- Purpose: lies between the side wall of a crawler's hull and the slotted rail that carries the equipment box, and gives the box's floor a closed edge to seal on.
- Datum: rear end of the hull wall, at the floor's underside.
- Hull wall: flat, 370 mm long, with M8 threads 33, 192 and 351 mm from the rear, in rows 15 and 48 mm down.
- Rail: 30 × 30 mm, top at the datum, bolted through the upper row.
- Floor: its cut edge is 0.3 mm off the hull wall and needs at least 5 mm to lie on.
- Track: runs 15 mm off the hull wall, from 55 mm down.
- Load: 600 N downward through the rail, at a 3 g bump.
- Spray and mud from the track.
- Twenty a year.

The floor can't seal against an open slot, so a solid strip has to stand between hull and rail. At 6 mm thick it gives the floor's edge a land of 5.7 mm. An M8 button head on its face then stands 10.4 mm off the hull, clear of the track.

The strap runs the hull's full 370 mm, so the sealed edge has no joint. It is 68 mm high, which leaves 20 mm below the lower holes' centres.

The upper row of 9 mm holes passes the rail's bolts. The lower row clamps the strap alone, so it stays sealed to the hull when the rail comes off. Each rail bolt carries about 200 N, which its clamping friction holds.

A flat piece with six holes is a plain laser job in 6061 plate. The upper corners stay square to meet the floor, the lower ones are rounded to 3 mm, and powder coating keeps off the mud.

The model, in CadQuery:

```python
"""Hull strap. x points forward and y up; the brief's datum lies at x = -548, y = 315."""

import cadquery as cq

CLEAR = {3: 3.4, 4: 4.5, 5: 5.5, 6: 6.6, 8: 9.0, 10: 11.0, 12: 13.0, 16: 17.0}
PLATE_T = 6
BOX_X = 550
FLOOR_Z = 315
SKIN_T = 2
HULL_FRONT = -178
RAIL = 30
STRAP_BOTTOM = 247
STRAP_BOLT_Z = 267
HULL_BOLTS_X = (-515, -356, -197)
RAIL_Z = FLOOR_Z - RAIL / 2


def strap_holes(xs):
    return [(x, z) for x in xs for z in (STRAP_BOLT_Z, RAIL_Z)]


x0 = -BOX_X + SKIN_T
x1 = HULL_FRONT
bolts = HULL_BOLTS_X

strap = (
    cq.Workplane("XY", origin=(x0, STRAP_BOTTOM, 0))
    .box(x1 - x0, FLOOR_Z - STRAP_BOTTOM, PLATE_T, centered=False)
    .edges("|Z")
    .edges("<Y")
    .fillet(3)
    .faces(">Z")
    .workplane(origin=(0, 0, PLATE_T))
    .pushPoints(strap_holes(bolts))
    .hole(CLEAR[8])
)

result = strap
```
